The handle arm of a hand-guided lifter must come off for service, and this piece joins it to the frame. Taking the arm's axis as datum, the arm is a 40 mm square tube. The frame offers an upright lug, 100 mm wide and reaching 28 mm above the axis, with M8 threads 37 mm to each side at the height of the axis. An operator may lean on one grip with 400 N, 430 mm out and 181 mm to the side, which makes 172 N m of bending and 72 N m of twist. We make 200 a year.

Both screws sit at mid-height, so a downward push makes the flange pivot on its lower edge. At 56 mm high, that edge is 28 mm below the screws. They share 172 / 0.028 = 6.1 kN, or 3.1 kN each, which is easy for M8. The twist adds 1 kN of shear to each.

Between screw and arm the plate bends over 17 mm. That is 52 N m in a section of 56 x 6 mm, or 155 MPa. Mild steel would leave a factor of 1.5, so I take S355 and get 2.3. The plate covers the lug's full 100 mm width. It is laser-cut with 5 mm corners and two 9 mm holes, placed far enough out for a screw head and key beside the arm.

The model, in CadQuery:

```python
"""Arm flange."""

import cadquery as cq

CLEAR = {4: 4.5, 5: 5.5, 6: 6.6, 8: 9, 10: 11, 12: 13, 16: 16.5, 20: 22}  # holes for screws
ARM_FLANGE = (100, 56, 6)
ARM_SCREW_Y = 37


def plate(width, height, thickness, radius, holes=(), hole_d=0):
    piece = (
        cq.Workplane("XY")
        .box(width, height, thickness, centered=(True, True, False))
        .edges("|Z")
        .fillet(radius)
    )
    if holes:
        piece = (
            piece.faces(">Z")
            .workplane(origin=(0, 0, thickness))
            .pushPoints(holes)
            .hole(hole_d)
        )
    return piece


ARM_SCREWS = [(-ARM_SCREW_Y, 0), (ARM_SCREW_Y, 0)]

result = plate(*ARM_FLANGE, 5, ARM_SCREWS, CLEAR[8])
```
